A robot-held 3D scanner has a housing in four quarters; this one covers x < 0 and y < 0 from the middle of its waist, z being up. The waist, 46 mm square with 10 mm corners out to x = −34, is gripped from above and below, and that force must pass to a metal beam 40.7 mm high inside. In the plane y = 0 lie a lens hood (Ø58 × 15, neck Ø42) with its mouth at (−72, −75), leaning 17° inward, a 29 mm square camera ending 88 mm behind that mouth, and a cable plug with a Ø12 neck at (−121, 50), leaning 9°. A 4 mm metal frame starts at y = 14.5, with 3.4 mm holes at (−124, 8) and (−65, 0); the beam has a 10 mm hole at the second. The rear quarter takes screws at (−145, 15) and (−109, −80). 100 a year.

Lens and camera lean 17° and the plug 9°, and the rounded head has to flow into a square waist. I print the shell in PA12 powder and paint it, since a mould for such a shape would serve only 100 pieces a year.

Walls are 2.5 mm. That leaves 41 mm inside the waist, so the beam has 0.15 mm above and below, and a clamp presses through the wall onto metal after very little give.

Two 9 mm posts stand 14.5 mm past the parting plane and meet the metal frame, one through the beam's hole. Their 2.3 mm bores take 2.9 mm tapping screws from behind, which pin the frame between the shells. At the rim, two screws go the other way, with heads sunk in 6.2 mm bores.

Half-round seats centre the hood by its neck, with 0.2 mm of play on the diameter, and trap the plug's neck in a 12.2 mm hole. The hood's neck is plain and would slide out of its seat, so the hood is glued in.

The part in FreeCAD (millimetres):

```python
"""Scanner left front."""

import math
import FreeCAD as App
import Part
from FreeCAD import Vector

CLEAR = {3: 3.4, 4: 4.5, 5: 5.5, 6: 6.6, 8: 9}
COVER_SINK = 6.2
WAIST = 46
WAIST_R = 10
SHELL_WALL = 2.5
SHELL_EDGE = 7
SHELL_CORNER = 9
LEFT_HEAD = [(-140, 47), (-153, 17), (-123, -75), (-44, -51), (-60, 30), (-84, 56)]
HEAD_T = 68
LENS_MID, BASELINE, LENS_Z, TOE_IN = 37, 218, -75, 17
HOOD_D = 58
HOOD_L = 15
HOOD_NECK = 42
CAMERA = 29
SHELL_SCREWS = [(-124, 8), (-65, 0)]
RIM_SCREWS = [(-145, 15), (-109, -80)]
FACETS = [(1, 16, 18), (3, 20, 14)]  # on a head's two faces: along which side, how wide, how steep
BOSS_D = 9
SCANNER_PLUG = (-121, 50)
Y_AXIS = Vector(0, 1, 0)


def outline(corners, y, inset):
    """The closed outline at a height y, its sides moved in by inset."""
    points = [Vector(x, y, z) for x, z in corners]
    moved = []
    for before, here, after in zip(points[-1:] + points[:-1], points, points[1:] + points[:1]):
        n1 = Y_AXIS.cross((here - before).normalize())
        n2 = Y_AXIS.cross((after - here).normalize())
        moved.append(here - (n1 + n2) * (inset / (1 + n1.dot(n2))))
    return Part.makePolygon(moved + moved[:1])


def rounded_rectangle(x, width, height, r):
    """A wire across the X axis, its width along Y and its height along Z."""
    y, z = width / 2, height / 2
    k = r * (1 - math.sqrt(0.5))
    sides = [
        Part.LineSegment(Vector(x, -y + r, -z), Vector(x, y - r, -z)),
        Part.Arc(Vector(x, y - r, -z), Vector(x, y - k, -z + k), Vector(x, y, -z + r)),
        Part.LineSegment(Vector(x, y, -z + r), Vector(x, y, z - r)),
        Part.Arc(Vector(x, y, z - r), Vector(x, y - k, z - k), Vector(x, y - r, z)),
        Part.LineSegment(Vector(x, y - r, z), Vector(x, -y + r, z)),
        Part.Arc(Vector(x, -y + r, z), Vector(x, -y + k, z - k), Vector(x, -y, z - r)),
        Part.LineSegment(Vector(x, -y, z - r), Vector(x, -y, -z + r)),
        Part.Arc(Vector(x, -y, -z + r), Vector(x, -y + k, -z + k), Vector(x, -y + r, -z)),
    ]
    return Part.Wire([s.toShape() for s in sides])


def drill(places, y, d, depth):
    """Cylinders that go in along -Y from a height y."""
    return [Part.makeCylinder(d / 2, depth, Vector(x, y, z), Vector(0, -1, 0)) for x, z in places]


def bore(at, top, d, depth):
    """A cylinder that goes in along -Z of a place."""
    return Part.makeCylinder(d / 2, depth, Vector(0, 0, top - depth)).transformed(at.toMatrix())


# The mouth of the lens hood, its Z pointing back into the scanner
LENS_AT = App.Placement(Vector(LENS_MID - BASELINE / 2, 0, LENS_Z), App.Rotation(Y_AXIS, -TOE_IN))
PLUG_AT = App.Placement(Vector(SCANNER_PLUG[0], 0, SCANNER_PLUG[1]), App.Rotation(Y_AXIS, -9))


def facet_cuts(corners, facets, wall):
    """The bevels on a head's front and back, each along one side of its outline."""
    cuts = []
    for k, width, slope in facets:
        a, b = [Vector(x, 0, z) for x, z in corners[k:k + 2]]
        out, lean = Y_AXIS.cross((b - a).normalize()), math.radians(slope)
        for face in (-1, 1):
            normal = out * math.sin(lean) + Vector(0, face * math.cos(lean), 0)
            origin = a - out * width + Vector(0, face * HEAD_T / 2, 0) - normal * wall
            at = App.Placement(origin, App.Rotation(Vector(0, 0, 1), normal))
            cuts.append(Part.makeBox(400, 400, 100, Vector(-200, -200, 0)).transformed(at.toMatrix()))
    return cuts


def scanner_body(wall):
    depth = HEAD_T / 2 - wall
    head = Part.Face(outline(LEFT_HEAD, depth, wall)).extrude(Vector(0, -2 * depth, 0))
    head = head.makeFillet(SHELL_CORNER - wall, [e for e in head.Edges if abs(e.CenterOfMass.y) < 0.01])
    head = head.makeFillet(SHELL_EDGE - wall, [e for e in head.Edges if abs(abs(e.CenterOfMass.y) - depth) < 0.01])
    for facet in facet_cuts(LEFT_HEAD, FACETS, wall):
        head = head.cut(facet)

    sections = [
        rounded_rectangle(x, WAIST + grow - 2 * wall, WAIST + 1.5 * grow - 2 * wall, WAIST_R - wall)
        for x, grow in ((-72, 14), (-54, 5), (-34, 0))
    ]
    neck = Part.makeLoft(sections, True, False)
    waist = Part.Face(
        rounded_rectangle(-34, WAIST - 2 * wall, WAIST - 2 * wall, WAIST_R - wall)
    ).extrude(Vector(84, 0, 0))
    body = head.fuse(neck).fuse(waist)
    if not wall:
        hood = Part.makeBox(20, 44, HOOD_L + 6, Vector(-(HOOD_D / 2 + 3) - 10, -22, 0))
        body = body.fuse(hood.transformed(LENS_AT.toMatrix()))
    return body


# The room inside, open to the back, with the screw posts left standing
room = scanner_body(SHELL_WALL)
for post in drill(RIM_SCREWS, CAMERA / 2, BOSS_D, HEAD_T + CAMERA / 2):
    room = room.cut(post)
room = room.fuse(Part.makeBox(600, 50, 200, Vector(-300, 0, -100)))
for post in drill(SHELL_SCREWS, CAMERA / 2, BOSS_D, HEAD_T):
    room = room.cut(post)

shell = scanner_body(0).cut(room)
shell = shell.cut(Part.makeBox(300, 100, 200, Vector(0, -50, -100)))

holes = [
    bore(LENS_AT, HOOD_L, HOOD_D + 0.6, HOOD_L + 5),
    bore(LENS_AT, HOOD_L + 8, HOOD_NECK + 0.2, 9),
    bore(PLUG_AT, 3, 12.2, 10),
]
holes += drill(SHELL_SCREWS, CAMERA / 2, 2.3, 12)
holes += drill(RIM_SCREWS, 0, CLEAR[3], HEAD_T)
holes += drill(RIM_SCREWS, -4, COVER_SINK, HEAD_T)
for hole in holes:
    shell = shell.cut(hole)

result = shell
Part.show(result)
```
